- Two of these, face to face, hold a thin-walled carbon tube under a flat plate on a drone. At two of the four places a second plate lies on the tube's far side.
- Tube: 25 mm outside. Its axis lies 15.5 mm from each plate.
- Two M3 screws, 31 mm apart and square to the tube, run through both halves and the plates. Where there is no second plate, their heads bear on this part.
- Load at the worst pair: the tube pulls 32 N away from one plate.
- The user loosens the screws to slide the tube or the clamp for balance, then tightens them again. The tube must not be scored or crushed.
- Outdoors, −10 to 40 °C.
- 24,000 a year, one form for every place.

One light form, 24,000 times a year, that must not mark carbon: injection moulded PA6-GF30.

Each half is a half ring, 1.8 mm thick and 5.6 mm wide, between two 6 mm posts. The posts surround the screws and run out to the plate, 15.5 mm from the tube's axis. A 1.4 mm bar joins their ends and lies flat on the plate. Thin webs, also 1.8 mm, fill the corners, each with a 3.2 mm window.

The split face is set back 0.2 mm, so a pair leaves a 0.4 mm gap and the screws close on the tube. As both halves are alike, either can sit on top.

The mould opens along the tube's axis. One slide forms the bar's face and both screw holes, which widen from 3.2 to 3.5 mm toward the plate so that it can draw.

CAD program (CadQuery, mm):

```python
"""Boom clamp. Half a clamp about the boom's axis z: a ring between two posts, under a bar."""

import cadquery as cq

M3_HOLE = 3.2
CLAMP_GAP = 0.4
BOOM_D = 25
BOOM_SCREW_PITCH, BOOM_CLAMP_H, BOOM_CLAMP_T, BOOM_RING_T, BOOM_BAR_T = 31, 15.5, 6, 1.8, 1.4

SIDES = (1, -1)


def boom_clamp_holes():
    hole = (
        cq.Workplane("XY")
        .polyline([(0, 0), (M3_HOLE / 2, 0), (M3_HOLE / 2 + 0.15, BOOM_CLAMP_H), (0, BOOM_CLAMP_H)])
        .close()
        .revolve(360, (0, 0, 0), (0, 1, 0))
    )
    return [hole.translate((side * BOOM_SCREW_PITCH / 2, 0, 0)) for side in SIDES]


ring, low = BOOM_D / 2 + BOOM_RING_T, CLAMP_GAP / 2
bar = cq.Workplane("XY").box(BOOM_SCREW_PITCH, BOOM_BAR_T, BOOM_CLAMP_T - 0.4).translate(
    (0, BOOM_CLAMP_H - BOOM_BAR_T / 2, 0)
)
posts = (
    cq.Workplane("ZX")
    .pushPoints([(0, side * BOOM_SCREW_PITCH / 2) for side in SIDES])
    .circle(BOOM_CLAMP_T / 2)
    .extrude(BOOM_CLAMP_H)
)
# A thin web fills the corners, but for a window in each.
web = (
    cq.Workplane("XY")
    .rect(BOOM_SCREW_PITCH, BOOM_CLAMP_H, centered=(True, False))
    .pushPoints([(side * 10.4, 12) for side in SIDES])
    .circle(1.6)
    .extrude(BOOM_RING_T / 2, both=True)
)
boom = cq.Workplane("XY").circle(BOOM_D / 2).extrude((BOOM_CLAMP_T + 1) / 2, both=True)
other_half = cq.Workplane("XY").box(
    2 * BOOM_SCREW_PITCH, 2 * ring, 2 * BOOM_CLAMP_T
).translate((0, low - ring, 0))

clamp = (
    cq.Workplane("XY")
    .circle(ring)
    .extrude((BOOM_CLAMP_T - 0.4) / 2, both=True)
    .union(bar)
    .union(posts)
    .union(web)
    .cut(boom)
    .cut(other_half)
)
for hole in boom_clamp_holes():
    clamp = clamp.cut(hole)

result = clamp
```
